- Grips a flat 3 mm copper blade on both faces and passes 60 A to a copper strap.
- One design serves two places in each pole; 9,000 a year.
- Heights are from the strap's face.
- Line side: the blade swings in edge first at every closing. When open, its edge waits 31 mm up, and 10 mm of air must remain. The surrounding channel is 15.6 mm wide at its mouth, 48 mm up, and narrows to 14.6 mm at the strap's face.
- Fuse side: a round sector of the blade, 17 mm in radius, turns in the jaw all the time. Its axis is 30 mm up.
- The strap offers 16 mm of length along the blade.
- Contact must survive repeated switching without losing its grip.

Conducting and gripping in one piece calls for beryllium copper. At 9,000 a year a blanking die pays, followed by forming on a multi-slide and silver plating.

The jaw is a U of 0.8 mm strip, 11 mm wide. Its two leaves carry the current: 2 x 11 x 0.8 = 17.6 mm², or 3.4 A/mm².

Contact height is set by the fuse side. The sector's edge comes down to 30 - 17 = 13 mm, so I place the throat at 15.5 mm, well onto the metal. Above it, lips flare by 30 degrees each to lead the blade in. They end 20.2 mm up, which leaves 10.8 mm below the open blade.

The leaves are formed closer than 3 mm, to 2.5 mm at rest, so that the blade spreads them by 0.25 mm each; at some 46 N/mm I expect about 12 N on each, to be tested. The model shows them spread, so the forming tool must not copy its 3 mm gap. The foot widens to 16 mm and takes two rivets. Over the leaves the jaw is 13.3 mm wide, which leaves about 0.6 mm on either side in the channel.

The model, in build123d:

```python
"""Jaw, drawn as the 3 mm blade spreads it; at rest its leaves stand closer."""

from math import cos, radians, sin
from build123d import *

PLATE = 3
RIVET_HOLE = 3.1
JAW_T = 0.8
JAW_W = 11
JAW_THROAT = 15.5
CONTACT_FOOT = 16
CONTACT_RIVETS = (-3.5, 3.5)


def polar(r, angle, origin=(0, 0)):
    return origin[0] + r * cos(radians(angle)), origin[1] + r * sin(radians(angle))


def outline(*points):
    """A face through (x, y) or (x, y, corner radius)."""
    with BuildSketch() as face:
        Polygon(*[p[:2] for p in points])
        for x, y, r in (p for p in points if len(p) == 3):
            fillet(face.vertices().sort_by_distance((x, y, 0))[0], r)
    return face.face()


def panel(x0, x1, y0, y1, *radius):
    (x0, x1), (y0, y1) = sorted((x0, x1)), sorted((y0, y1))
    return outline(*[(x, y, *radius) for x, y in ((x0, y0), (x1, y0), (x1, y1), (x0, y1))])


def discs(d, points):
    return [Pos(*p) * Face(Wire.make_circle(d / 2)) for p in points]


def strip(t, *points):
    """The section of a bent strip: its middle runs through (x, y) or (x, y, inside radius)."""
    at = [Vector(p[:2]) for p in points]
    normals = [(b - a).normalized().rotate(Axis.Z, 90) for a, b in zip(at, at[1:])]
    sides = {1: [], -1: []}
    for p, v, m, n in zip(points, at, normals[:1] + normals, normals + normals[-1:]):
        for side, corners in sides.items():
            corner = v + (m + n) * (side * t / 2 / (1 + m.dot(n)))
            corners.append((corner.X, corner.Y, *[r + t * (m.cross(n).Z * side < 0) for r in p[2:]]))
    return outline(*sides[-1], *sides[1][::-1])


def both_sides(*half):
    return [(-p[0], *p[1:]) for p in half[::-1]] + list(half)


def pad(faces, z0, z1, taper=0, mode=Mode.ADD):
    """Extrudes faces from z0 to z1 in the part being built; with a taper they narrow toward z1."""
    for face in faces if isinstance(faces, list) else faces.faces():
        solid = extrude(face, abs(z1 - z0), dir=(0, 0, 1), taper=taper, mode=Mode.PRIVATE)
        add(Pos(0, 0, z0) * (solid if z1 > z0 else solid.mirror(Plane.XY)), mode=mode)


def pocket(faces, z0, z1, taper=0):
    pad(faces, z0, z1, taper, Mode.SUBTRACT)


t = JAW_T
width = JAW_W
side = 7.2
throat = JAW_THROAT
gap = PLATE
lip = 3.5

r, neck = 2 * t, (gap + t) / 2
leaf = [(side, t / 2, r), (neck, throat - 1.5, r), (neck, throat + 1.5, r), polar(lip, 60, (neck, throat + 1.5))]
with BuildPart() as contact:
    extrude(Plane.YZ * strip(t, *both_sides(*leaf)), width / 2, both=True)
    if width < CONTACT_FOOT:
        pad(panel(-CONTACT_FOOT / 2, CONTACT_FOOT / 2, -3.8, 3.8, 1), 0, t)
    pocket(discs(RIVET_HOLE, [(x, 0) for x in CONTACT_RIVETS]), 0, t)

result = contact.part
```
